- Ties the side of a robot's bearer rail to a workshop table; four hold one arm, so 1,200 a year.
- Rail: 45 mm high, standing on the table, with a slot along its side at mid-height. An M8 screw in this slot presses a disc, 26 mm in diameter and 10 mm thick, against the part.
- Table: flat, with M8 T-slots running away from the rail, so the table bolt can stand at any distance from it. Its washer is 16 mm.
- Load: 0.5 kN upward on the rail when the arm runs onto a stop.
- Coolant mist; fitted and removed by school technicians.

Two flat faces at right angles call for a bent strip. S235, 4.76 mm thick and 20 mm wide, is cut by laser, bent once and zinc-plated.

The upright leg starts at table level and is 31.5 mm high. Its 9 mm hole lies 22.5 mm up, at the rail's slot. The inner bend radius equals the thickness, so it ends 9.5 mm above the table, just where the disc begins.

The toe reaches 36 mm out, with its hole 26 mm from the rail. The washer then starts at 18 mm, clear of the disc, which ends at 14.8 mm.

That distance is also the lever. From the bolt to the leg's face it is 21.2 mm, so 0.5 kN gives 10.6 N m. On a section of 20 x 4.76² / 6 = 75.5 mm³ that is 140 MPa, under the steel's 235.

The model, in build123d:

```python
"""Table angle. The clamp disc presses it on the rail's side; its toe lies on the table and takes one of the table's M8 slot bolts.

The origin lies on the rail's side at the middle of its slot, 22.5 mm above the table. X points up, and Z away from the rail."""

from typing import NamedTuple
from build123d import *

LEAD_IN = 0.5
PITCH, FINE_PITCH = {3: 0.5, 4: 0.7, 5: 0.8, 6: 1, 8: 1.25, 10: 1.5}, {8: 0.75, 12: 1}
CLEARANCE = {3: 3.4, 4: 4.5, 5: 5.5, 6: 6.6, 8: 9, 10: 11}
RAIL = 45
ANGLE_W, ANGLE_T, ANGLE_TOP, ANGLE_TOE, ANGLE_HOLE = 20, 4.76, 9, 36, 26
NOTCH_LEN = 18
X, Y, Z = Vector(1, 0, 0), Vector(0, 1, 0), Vector(0, 0, 1)


def facing(point, out, across=None):
    """A place whose Z points along out."""
    return Location(Plane(point, across or (Y if abs(out.X) > 0.9 else X), out))


def up(z):
    return Pos(0, 0, z)


class Holes(NamedTuple):
    """Like holes. Each place lies in the mouth, with Z out of the metal.

    kind: drill (through), tap, ream, flat (counterbore or spot face), pocket (milled round), seat (a fitted bore with a lead-in),
    notch (a slot that runs out along the place's X)."""

    name: str
    places: list
    kind: str
    d: float
    depth: float
    above: float = 0  # metal that may stand over the mouth
    sink: float = 0
    fine: bool = False

    @property
    def pitch(self):
        return (FINE_PITCH if self.fine else PITCH)[self.d]

    @property
    def drill(self):
        """Diameter of the twist drill, and how deep its full diameter goes."""
        if self.kind == "tap":
            return round(self.d - self.pitch + 0.01, 1), self.depth + 2 * self.pitch
        return (round(self.d) - (0.5 if self.d > 13 else 0.2), self.depth + 1) if self.kind == "ream" else (self.d, self.depth + 0.5)


def clearances(name, places, m, depth):
    return Holes(name, places, "drill", CLEARANCE[m], depth)


def hole_form(holes):
    r, top = holes.d / 2, holes.above + 0.5
    if holes.kind == "notch":
        with BuildSketch(Plane((NOTCH_LEN / 2, 0, top)), mode=Mode.PRIVATE) as slot:
            SlotCenterToCenter(NOTCH_LEN, holes.d)
        return Solid.extrude(slot.sketch.face(), -Z * (top + holes.depth))
    mouth = holes.sink / 2 - r if holes.sink else LEAD_IN * (holes.kind == "seat")
    points = [(0, top), (r + mouth, top), *([(r + mouth, 0), (r, -mouth)] if mouth else [])]
    if holes.kind in ("flat", "pocket", "seat"):
        points += [(r, -holes.depth), (0, -holes.depth)]
    else:
        d, deep = holes.drill
        points += [(r, -holes.depth), (d / 2, -holes.depth)] * (holes.kind != "drill") + [(d / 2, -deep), (0, -deep - 0.3 * d)]
    return Solid.revolve(Face(Wire.make_polygon([(x, 0, z) for x, z in points])), 360, Axis.Z)


def cut(*features):
    """Takes the holes out of the piece that is being built."""
    for holes in features:
        form = hole_form(holes)
        add([place * form for place in holes.places], mode=Mode.SUBTRACT)


def bent_angle(heel, end, foot, width, t):
    """Adds sheet that lies from heel to end along X, with a foot bent up at the heel, to the piece that is being built."""
    with BuildSketch(Plane.XZ, mode=Mode.PRIVATE) as angle:
        Polygon((heel, 0), (end, 0), (end, t), (heel + t, t), (heel + t, foot), (heel, foot), align=None)
        fillet(angle.vertices().sort_by_distance((heel + t, t))[0], t)
        fillet(angle.vertices().sort_by_distance((heel, 0))[0], 2 * t)
    extrude(angle.sketch, width / 2, both=True)


ANGLE_HOLES = [clearances("rail and table screws", [up(ANGLE_T), facing((ANGLE_T - RAIL / 2, 0, ANGLE_HOLE), X)], 8, ANGLE_T)]

with BuildPart() as part:
    bent_angle(-RAIL / 2, ANGLE_TOP, ANGLE_TOE, ANGLE_W, ANGLE_T)
    cut(*ANGLE_HOLES)

result = part.part
```
